Where the arms of a scissor lift cross, they turn on a pin at each side. A nut closes the pin's outer end. Something has to lie between nut and arm, so that the arm can't slide off.

- The outermost plate has a hole of 40 for the pin.
- The pin's 40 shank ends in a flat shoulder 38 across, from which an M24 thread projects. The shoulder stands flush with the plate or up to 1.8 proud, since the rolled plates vary in thickness.
- The lock nut is 36 across flats. It is tightened against the shoulder and must not pinch the arms, which have to stay free to turn.
- Loads: the nut's clamping force, and light sideways nudges from the arm. The lift's load crosses the pin and doesn't reach this part.
- The plate is 156 high around the hole and clear of screws for 110 from the pin's axis.
- Quantity: 20 a year.

The nut alone can't hold the arm. It is 36 across flats and the plate's hole is 40, so only its corners would catch. A plain ring cures this. It is laser-cut from 5 mm C45 plate and needs no machining.

The bore of 25 passes the M24 thread and leaves a ring about 6.5 wide on the pin's shoulder. The nut's clamping force goes through that ring into the pin, so the arms aren't pinched and keep their end play.

The outside of 72 laps over the plate by 16 all round the 40 hole. That is enough to stop the arm wherever it drifts, and it stays well inside the plate's edges and clear of its screws.

CAD program (OpenSCAD, mm):

```openscad
// Centre washer.

$fn = 192;

bore = 25;
outside = 72;
length = 5;

eps = 0.01;

difference() {
    cylinder(d = outside, h = length);
    translate([0, 0, -eps])
        cylinder(d = bore, h = length + 2 * eps);
}
```
